The front top plate of a camera quadcopter closes the cage over the camera and boards, and the battery is strapped to it. Datum: craft centre, y to the rear, in mm.

- M3 screws from above enter posts at (±12.25, −85) and a brace at (±13.5, −29.5). A rear brace, 5 thick, has one free thread at (0, 29.5).
- A separate rear deck begins at about y 25.5 and must come off alone.
- Two upright plates, 2 thick, stand at x ±10.8 with tabs 4 long and 2 high, at y −76 and −46.
- The camera pivots at y −75, 10.5 below this deck. Its 14.4 wide lens reaches 16 from the pivot and tilts up to 45°.
- A 20 wide strap wraps the deck at y 0. Battery and action camera weigh 300 g.
- 1,500 a year.

The deck is a flat piece with many openings, so it is routed from 2 mm phenolic laminate.

At 45° the lens rises above the deck's underside, so the nose is notched 16.4 mm wide and back to y −76.5. It narrows toward its rear end, and at 45° still clears the lens's 14.4 mm front by about 0.5 mm. The two horns beside the notch reach the front posts.

The main edge stops at y 25.5, short of the rear brace. A tongue 10 mm wide runs on to y 33.5 and takes the free thread in the brace's middle. The deck is therefore held at both ends when the rear deck is off.

The upright plates' tabs enter slots 5.5 × 2.1 mm. Where the strap bends round the long edges, the top and bottom corners are bevelled by 0.8 mm over the strap's width so that they don't cut it. The strap passes under the deck and makes its sharpest turn round the bottom corners; left sharp, they could cut it, and then the battery falls off. The two bevels leave 0.4 mm of upright edge between them, and the deck is turned over in the router for the bottom ones. Three slots at y −58 and two three-cornered openings save weight.

The model, in build123d:

```python
"""Front deck."""

from build123d import *

SIDES = (-1, 1)
PLATE_T = 2
NOSE_POST = (12.25, -85)
BRACE_POST = (13.5, 29.5)
M3_HOLE = 3.2
CORNER_R, SLOT_W, VENT_PITCH, VENT_LONG, VENT_SHORT = 2, 2.2, 5.3, 22, 14
DECK_NOSE = [(4.5, -76.5, 3), (8.2, -82), (8.2, -87), (10.5, -89), (14, -89), (16.3, -86.5), (16.3, -81), (15.3, -79), (15.3, -38), (17.5, -34), (17.5, -24), (16.8, -22)]
SEAM_Y = 25.5
SEAM_X = 16.8
TONGUE_X = 5
TONGUE_Y = 33.5
FRONT_VENT_Y = -58
DECK_EYE = [(0, 9.5), (4.3, 20.5), (-4.3, 20.5)]
EYE_R = 1.2
STRAP_BEVEL, STRAP_BEVEL_L = 0.8, 20  # where the battery strap wraps the front deck
CAMERA_W = 19
WASHER_T = 0.3
CHEEK_X = CAMERA_W / 2 + WASHER_T + PLATE_T / 2
TAB_SLOT_L = 5.5
TAB_SLOT_W = 2.1
TOP_TABS = (-76, -46)


def outline(corners, radius=0, plane=Plane.XY):
    """A polygon with rounded corners; a corner's third number is its own radius."""
    turning = sum(a[0] * b[1] - a[1] * b[0] for a, b in zip(corners, [*corners[1:], corners[0]]))
    with BuildSketch(plane) as shape:
        Polygon(*[c[:2] for c in corners[::1 if turning > 0 else -1]], align=None)
        for x, y, *own in corners:
            if r := own[0] if own else radius:
                fillet(shape.vertices().sort_by_distance((x, y, 0))[0], r)
    return shape.sketch


def across_x(half):
    """The corners of one half, and back along their mirror image in x."""
    return [*half, *[(-c[0], *c[1:]) for c in reversed(half) if c[0]]]


def pair(x, y):
    return [(side * x, y) for side in SIDES]


def vents(y):
    """Three slots side by side."""
    with BuildSketch() as slots:
        with Locations((0, y)):
            SlotOverall(VENT_LONG, SLOT_W, rotation=90)
        with Locations(*pair(VENT_PITCH, y)):
            SlotOverall(VENT_SHORT, SLOT_W, rotation=90)
    return slots.sketch


def eyes():
    """Two three-cornered openings, point to point."""
    return [outline([(x, side * y) for x, y in DECK_EYE], EYE_R).face() for side in SIDES]


def tab_slots(tabs):
    with BuildSketch() as slots:
        with Locations(*[at for y in tabs for at in pair(CHEEK_X, y)]):
            SlotOverall(TAB_SLOT_L, TAB_SLOT_W, rotation=90)
    return slots.sketch


def level(z):
    return Plane.XY.offset(z)


seam = [(SEAM_X, SEAM_Y, 0.5), (TONGUE_X, SEAM_Y), (TONGUE_X, TONGUE_Y, 4)]
with BuildPart() as deck:
    extrude(outline(across_x([*DECK_NOSE, *seam]), CORNER_R), PLATE_T)
    with BuildSketch():
        with Locations(*pair(*NOSE_POST), *pair(BRACE_POST[0], -BRACE_POST[1]), (0, BRACE_POST[1])):
            Circle(M3_HOLE / 2)
    extrude(amount=PLATE_T, mode=Mode.SUBTRACT)
    extrude(vents(FRONT_VENT_Y), PLATE_T, mode=Mode.SUBTRACT)
    extrude(eyes(), PLATE_T, mode=Mode.SUBTRACT)
    extrude(tab_slots(TOP_TABS), PLATE_T, mode=Mode.SUBTRACT)
    for x, y in pair(SEAM_X + STRAP_BEVEL, 0):
        for side in (level(PLATE_T), -Plane.XY):  # top and bottom corners, each cut inward from its own face
            with BuildSketch(side):
                with Locations((x, y)):
                    SlotCenterToCenter(STRAP_BEVEL_L, 4 * STRAP_BEVEL, rotation=90)
            extrude(amount=-1.5 * STRAP_BEVEL, taper=45, mode=Mode.SUBTRACT)

result = deck.part
```
